- Closes the battery compartment at the front of a welding robot's cast base. Fitters open it to change cells.
- Datum: the middle of the box's top front edge. The top is level; the front wall leans outward by 1.5° on its way down.
- Top opening: from 15 to 167 mm behind the datum, 208 mm wide.
- Front opening: 160 mm wide, from the top edge down to 125 mm below it.
- Tapped M6 holes in the top: 11.4 and 175.4 mm behind the datum, 111 mm to each side.
- The box's top is about 243 mm wide.
- Weld spatter, dust and the odd boot; no working load.
- 400 a year.

Two openings meet at one edge, so one folded piece closes both and leaves no joint at the corner. I cut it by laser from 2 mm mild steel, bend it once and paint it; 400 a year doesn't pay for a press tool.

The top panel is 184 × 238 mm and stays just inside the box's outline. Four 6.6 mm holes take the M6 screws. The front leg is 137 mm long and ends about 14 mm below the opening's sill.

The bend is 88.5°, not 90°, so that the leg lies parallel to the leaning wall. A square bend would drive the leg's lower edge about 3 mm into the wall. The leg needs no screws of its own, since the top row sits close behind the bend. The free corners are rounded to 5 mm for the fitter's hands.

CAD program (OpenSCAD, mm):

```openscad
// Front cover. The origin is the middle of the top panel's rear edge, on the box's top and 185.4 mm behind the datum; x runs to the front, z up.

$fn = 96;
eps = 0.01;

DRAFT = 1.5;
CLEAR = 6.6;  // M6

UNDERSIDE = 4;
BOX_TOP = 180;
FRONT_X = -478;
FRONT_HALF = 126;
FRONT_LID_X = -288;

BOX_LEAN = (BOX_TOP - UNDERSIDE) * tan(DRAFT);
FRONT_LID = FRONT_LID_X - FRONT_X - BOX_LEAN - 1.5;

thick = 2;
half = 119;
leg = 137;
corner_r = 5;
bend = 90 - DRAFT;
bend_steps = 24;

// Points of the bend, from the top panel to the front one; the inner radius is one thickness.
function bend_arc(r) = [
    for (k = [0 : bend_steps])
        let (a = 90 - bend * k / bend_steps)
        [FRONT_LID + r * cos(a), -thick + r * sin(a)]
];

// The far end of the front panel, on the face that leaves the bend at radius r.
function leg_end(r) = [
    FRONT_LID + r * cos(DRAFT) + leg * sin(DRAFT),
    -thick + r * sin(DRAFT) - leg * cos(DRAFT)
];

module section() {
    inner = bend_arc(thick);
    polygon(concat(
        [[0, 0], [0, thick]],
        bend_arc(2 * thick),
        [leg_end(2 * thick), leg_end(thick)],
        [for (k = [bend_steps : -1 : 0]) inner[k]]
    ));
}

// Rounds the two corners at the +x end of a panel, with that end at x = 0.
module corner_cutters(r) {
    for (side = [0, 1])
        mirror([0, side, 0])
            translate([-r, half - r, -eps])
                linear_extrude(thick + 2 * eps)
                    difference() {
                        square(r + eps);
                        circle(r);
                    }
}

module front_frame() {
    translate([FRONT_LID, 0, -thick])
        rotate([0, bend, 0])
            translate([0, 0, thick])
                children();
}

difference() {
    rotate([90, 0, 0])
        linear_extrude(2 * half, center = true)
            section();

    mirror([1, 0, 0])
        corner_cutters(corner_r);

    front_frame()
        translate([leg, 0, 0])
            corner_cutters(corner_r);

    // front lid screws
    for (x = [FRONT_X + 16, FRONT_LID_X - 10], y = [15 - FRONT_HALF, FRONT_HALF - 15])
        translate([FRONT_LID_X - x, y, -eps])
            cylinder(d = CLEAR, h = thick + 2 * eps);
}
```
